A humanoid robot's face needs a dark, glossy visor; no sensor looks through it. From the head's pitch axis (z up, front at -y), the face is a stack of level ovals: at z = 8, 40, 80 and 115 their half widths are 58, 69, 77 and 78 mm, their fronts lie at y = -76, -85, -90 and -90, their backs at 62, 72, 80 and 82, and they are slightly squarer than ellipses (exponent 2.5 to 2.6). The visor lies in a recess 1.6 mm deep, whose edge runs 0.3 mm outside a trapezium from x = ±43 at z = 17 to ±63 at z = 108, with 14.3 mm corners; its ledge is 5.3 mm wide, and open within. Fifty a year, indoors.

Gloss over a double curve rules out sintered nylon, whose grain would show, and thermoforming or moulding would need a tool for only 50 pieces. Printing in tinted resin gives a fine surface that can be polished to a gloss.

The visor is a 2 mm shell that follows the face. Its back lies 1.5 mm below the face's surface, so 0.1 mm is left in the recess for adhesive, and its front stands 0.5 mm proud. A flush visor would show every small error of either part as a step; a deliberate one looks even all round.

The outline is the trapezium itself with 14 mm corners, which leaves a gap of 0.3 mm to the recess for printing tolerance and the face's paint. Round its edge it rests on 5 mm of the ledge and is bonded there, so no fastener shows. The open middle adds no weight, and the curved shell is stiff enough to span it.

The part in CadQuery (millimetres):

```python
"""Visor."""

import math
import cadquery as cq

HEAD_ROWS = [(-8, 50, -64, 56, 2.5), (8, 58, -76, 62, 2.5), (40, 69, -85, 72, 2.6), (80, 77, -90, 80, 2.6), (115, 78, -90, 82, 2.6), (140, 72, -83, 76, 2.5), (160, 58, -68, 62, 2.3),
             (174, 38, -46, 40, 2.1), (181, 18, -24, 18, 2), (183, 6, -9, 3, 2)]


def polar(radius, angle):
    return radius * math.cos(math.radians(angle)), radius * math.sin(math.radians(angle))


def even(rows, count):
    """Rows at even steps, on curves that pass through the given ones and never overshoot them."""
    steps = [math.hypot(b[0] - a[0], max(abs(v - u) for u, v in zip(a[1:4], b[1:4]))) for a, b in zip(rows, rows[1:])]
    rates = [[(v - u) / h for u, v in zip(a, b)] for a, b, h in zip(rows, rows[1:], steps)]
    slopes = [rates[0], *([2 * p * q / (p + q) if p * q > 0 else 0 for p, q in zip(a, b)] for a, b in zip(rates, rates[1:])), rates[-1]]
    out = []
    for i in range(count):
        s, k = i * sum(steps) / (count - 1), 0
        while k < len(steps) - 1 and s > steps[k]:
            s, k = s - steps[k], k + 1
        t, h = s / steps[k], steps[k]
        out.append([(1 + 2 * t) * (1 - t) ** 2 * a + t * (1 - t) ** 2 * h * p + t * t * (3 - 2 * t) * b + t * t * (t - 1) * h * q for a, b, p, q in zip(rows[k], rows[k + 1], slopes[k], slopes[k + 1])])
    return out


def oval(rows, wall):
    """A rounded skin through level superellipses, moved in by wall."""
    rows, sections = even(rows, 18), []
    for k, (z, half, y0, y1, power) in enumerate(rows):
        a, b = rows[max(k - 1, 0)], rows[min(k + 1, len(rows) - 1)]
        lean = math.atan2(b[2] - a[2], b[0] - a[0])
        crown = lean > 0
        side = wall * (math.cos(lean) if crown else 1)
        z -= wall * math.sin(lean) * crown + 0.3 * (k == 0)
        front = side if crown else wall / math.cos(lean)
        half, y0, y1 = half - side, y0 + front, y1 - side
        points = []
        for u, v in [polar(1, 77 + i * 360 / 28) for i in range(28)]:
            reach = (abs(u) ** power + abs(v) ** power) ** (-1 / power)
            points.append(cq.Vector(half * u * reach, (y0 + y1) / 2 + (y1 - y0) / 2 * v * reach, z))
        edge = cq.Edge.makeSpline(points, periodic=True, parameters=list(range(29)))
        sections.append(cq.Wire.assembleEdges([edge]))
    return cq.Solid.makeLoft(sections)


VISOR_EDGE = [(-43, 17), (43, 17), (63, 108), (-63, 108)]  # from the front


def head_skin(wall):
    return cq.Workplane(obj=oval(HEAD_ROWS, wall))


visor_outline = (
    cq.Workplane("XZ", origin=(0, -20, 0))
    .polyline(VISOR_EDGE)
    .close()
    .extrude(90)
    .edges("|Y")
    .fillet(14)
)

visor = head_skin(-0.5).cut(head_skin(1.5)).intersect(visor_outline)

result = visor
```
